A laser cutting portal runs on floor rails made of bolted modules, and this part is the main beam of a 1,680 mm module, between two end plates 19.5 mm thick. Measured from its middle and its top face, it rests on feet at -560, 70 and 700 mm, whose plates lie 195 mm down; it carries a guide strip and a rack strip, each 40 mm wide, 65 mm to one side and 55 mm to the other of its centreline, and flat cover skirts lie against its sides, 260 mm apart, with M6 screws at -640, 0 and 640 mm, 45 mm down. One side of the portal puts up to 12 kN on it, and 60 are needed a year for a dusty hall.

The end plates leave 1,680 - 2 × 19.5 = 1,641 mm for this part. A closed section suits a load that sits off centre, and hollow section in S355 needs only sawing and a few threads.

The skirts fix the width at 260. A height of 180 leaves 15 of the 195 for the feet to cradle the tube. With a 20 wall the second moment is about 71 × 10⁶ mm⁴, so 12 kN midway between feet 630 apart bends it by 12,000 × 630³/(48 × 210,000 × 71 × 10⁶) = 0.004 mm. The load alone would allow a thinner wall; the heavy one also resists the pull of the welds along the top.

The six cover screws get M6 threads straight through the wall, three a side, so no nuts are needed inside. They are tapped after welding.

The model, in CadQuery:

```python
"""Short bed tube."""

import cadquery as cq

PLATE_T = 20  # end plates, before grinding
GRIND = 0.5
GROUND_T = PLATE_T - GRIND
SHORT_BED = 1680
BED_W = 260
BED_H = 180
BED_WALL = 20
BED_R = 30
CAP_T = GROUND_T
COVER_SCREW_Z, COVER_SCREW_END = -45, 200


def box_tube(w, h, wall, r, length):
    outer = cq.Workplane("XY").box(length, w, h).edges("|X").fillet(r)
    inner = cq.Workplane("XY").box(length, w - 2 * wall, h - 2 * wall).edges("|X").fillet(r - wall)
    return outer.cut(inner)


length = SHORT_BED
high = BED_H
wall = BED_WALL
r = BED_R
cover = SHORT_BED

tube = box_tube(BED_W, high, wall, r, length - 2 * CAP_T).translate((0, 0, -high / 2))

cover_screws = (
    cq.Workplane("XZ", origin=(0, 0, COVER_SCREW_Z))
    .rarray(cover / 2 - COVER_SCREW_END, 1, 3, 1)
    .circle(6 / 2)
    .extrude(BED_W / 2 + 1, both=True)
)

result = tube.cut(cover_screws)
```
